Four of these carry the motors of a quadcopter with 254 mm propellers. Measure x outward along the arm from the frame's centre.

1. The motor's axis is at x 203. It is about 31 mm across, with four M3 screws on a 16 to 19 mm circle and a shaft clip up to 6 mm wide. It lifts 20 N.
2. Flat plates above and below grip the arm out to x 50.
3. Two M3 screws cross it: one at (44.5, 0), one at (21.5, -1.4).
4. All four arms meet at the centre. The neighbours' axes lie 82.6 degrees away on the +y side and 97.4 degrees on the -y side. Two positions are mirror images, and one spare must fit all four.
5. A broken arm slides out along x with only the outer screw removed.
6. The tip stays within x 250, for the carrying case.
7. Hard landings outdoors. 2,000 a year.

Thrust bends the arm most where the plates let go: 20 N x 153 mm = 3.1 N m. I rout it from 7 mm phenolic laminate. At 15.7 mm wide there, the stress is 24 MPa, and 30 MPa at the outer screw's hole. The shank tapers to 12.2 mm at the motor pad, where the moment is small.

Stiffness is the weak side: about 8 mm of bend at full thrust. Carbon-epoxy cut to this outline would bend about 1 mm, and a frame that is to fly needs it.

The root is a fork, open toward the centre, so the inner screw can stay in. Its end is mitred to the half-angles of the neighbours, 0.02 mm back from each mitre line, so they key one another. The flat shape works either way up, which covers the mirrored positions. Four radial slots take the range of motor circles round a 6.2 mm hole. The tip runs on 26 mm past the motor's axis, so it meets an obstacle before the motor does.

The part in FreeCAD (millimetres):

```python
"""Arm. Along +x from the frame's centre. Turned over, the same piece is the mirrored arm."""

import math
import FreeCAD as App
import Part
from FreeCAD import Vector

M3_CLEAR = 3.2
ARM_T = 7
WHEELBASE, ARM_ANGLE = 406, 48.7
MOTOR_R = WHEELBASE / 2
STACK = 30.5  # flight stack, 30.5 x 30.5 M3
EAR_SCREW_R = 44.5
ROOT_HALF_W, ROOT_GAP, FORK_R = 8.4, 0.02, 1.5  # each mitred root is keyed in the vee of its two neighbours
ARM_BORE = 3.1  # a close fit on the ear screw and the stack screw
MOTOR_PAD = [(-17, 6.1, 16), (-9.7, 11.7, 1.5), (-5.5, 11.7, 1.5), (-4.3, 10.4, 1.5), (4.3, 10.4, 1.5), (5.5, 11.7, 1.5),
             (9.2, 11.7, 2), (11.3, 10, 3), (24.3, 4.1, 4), (26.3, 0, 5)]  # from the motor's axis
MOTOR_BORE, MOTOR_CIRCLES = 6.2, (16, 19)  # motor face: four M3 on a circle of 16 to 19
TIP_HOLE_X, TIP_HOLE_L, TIP_HOLE_W, TIP_HOLE_R = 15.3, 8, 5.4, 2.1
CORNER_R = 1


def turned(x, y, angle):
    c, s = math.cos(math.radians(angle)), math.sin(math.radians(angle))
    return x * c - y * s, x * s + y * c


def other_side(corners):
    return [(x, -y, *r) for x, y, *r in reversed(corners)]


def whole(half):
    return half + other_side([corner for corner in half if corner[1]])


def shifted(corners, dx):
    return [(x + dx, y, *r) for x, y, *r in corners]


def arc(a, b, c):
    return Part.Arc(a, b, c).toShape()


def outline(loop):
    """Face within straight edges and round corners."""
    corners = [(*corner, CORNER_R)[:3] for corner in loop]
    points = [Vector(x, y, 0) for x, y, r in corners]
    rounds = []
    for i, (x, y, r) in enumerate(corners):
        p = points[i]
        back = (points[i - 1] - p).normalize()
        ahead = (points[(i + 1) % len(points)] - p).normalize()
        half = back.getAngle(ahead) / 2
        reach = r / math.tan(half)
        middle = p + (back + ahead).normalize() * (r / math.sin(half) - r)
        rounds.append((p + back * reach, middle, p + ahead * reach))
    edges = []
    for this, following in zip(rounds, rounds[1:] + rounds[:1]):
        edges.append(arc(*this))
        edges.append(Part.makeLine(this[2], following[0]))
    return Part.Face(Part.Wire(edges))


# The root forks round the stack screw: with that eased and the ear screw out, a broken arm slides out
cos, sin = turned(1, 0, ARM_ANGLE)
screw_x, screw_y = turned(STACK / 2, STACK / 2, -ARM_ANGLE)
fork_x, fork_left, fork_right = screw_x + ARM_BORE / 2, screw_y + ARM_BORE / 2, screw_y - ARM_BORE / 2
root = [*(((ROOT_GAP + y * sin) / cos, y) for y in (ROOT_HALF_W, fork_left)),
        (fork_x, fork_left, FORK_R), (fork_x, fork_right, FORK_R),
        *(((ROOT_GAP - y * cos) / sin, y) for y in (fork_right, -ROOT_HALF_W))]
arm = outline(root + whole(shifted(MOTOR_PAD, MOTOR_R))[::-1]).extrude(Vector(0, 0, ARM_T))

# The tip hole is an oval of four arcs.
end_x = TIP_HOLE_L / 2 - TIP_HOLE_R
flank_rise = TIP_HOLE_W / 2 - TIP_HOLE_R
flank_y = (end_x**2 - flank_rise**2) / (2 * flank_rise)
blend = Vector(end_x, 0, 0) + Vector(end_x, flank_y, 0).normalize() * TIP_HOLE_R
right_low, right_high = Vector(blend.x, -blend.y, 0), Vector(blend.x, blend.y, 0)
left_low, left_high = Vector(-blend.x, -blend.y, 0), Vector(-blend.x, blend.y, 0)
oval = Part.Wire([
    arc(right_low, Vector(TIP_HOLE_L / 2, 0, 0), right_high),
    arc(right_high, Vector(0, TIP_HOLE_W / 2, 0), left_high),
    arc(left_high, Vector(-TIP_HOLE_L / 2, 0, 0), left_low),
    arc(left_low, Vector(0, -TIP_HOLE_W / 2, 0), right_low),
])
tip_hole = Part.Face(oval).extrude(Vector(0, 0, ARM_T))
tip_hole.translate(Vector(MOTOR_R + TIP_HOLE_X, 0, 0))

# One motor slot along +x from the motor's axis, then turned to its four places
inner, outer = (d / 2 for d in MOTOR_CIRCLES)
slot_r = M3_CLEAR / 2
slot_wire = Part.Wire([
    Part.makeLine(Vector(inner, -slot_r, 0), Vector(outer, -slot_r, 0)),
    arc(Vector(outer, -slot_r, 0), Vector(outer + slot_r, 0, 0), Vector(outer, slot_r, 0)),
    Part.makeLine(Vector(outer, slot_r, 0), Vector(inner, slot_r, 0)),
    arc(Vector(inner, slot_r, 0), Vector(inner - slot_r, 0, 0), Vector(inner, -slot_r, 0)),
])
slot = Part.Face(slot_wire).extrude(Vector(0, 0, ARM_T))

holes = [tip_hole, Part.makeCylinder(MOTOR_BORE / 2, ARM_T, Vector(MOTOR_R, 0, 0))]
for angle in (45, 135, 225, 315):
    motor_slot = slot.copy()
    motor_slot.rotate(Vector(0, 0, 0), Vector(0, 0, 1), angle)
    motor_slot.translate(Vector(MOTOR_R, 0, 0))
    holes.append(motor_slot)
holes.append(Part.makeCylinder(ARM_BORE / 2, ARM_T, Vector(EAR_SCREW_R, 0, 0)))

for hole in holes:
    arm = arm.cut(hole)

result = arm
Part.show(result)
```
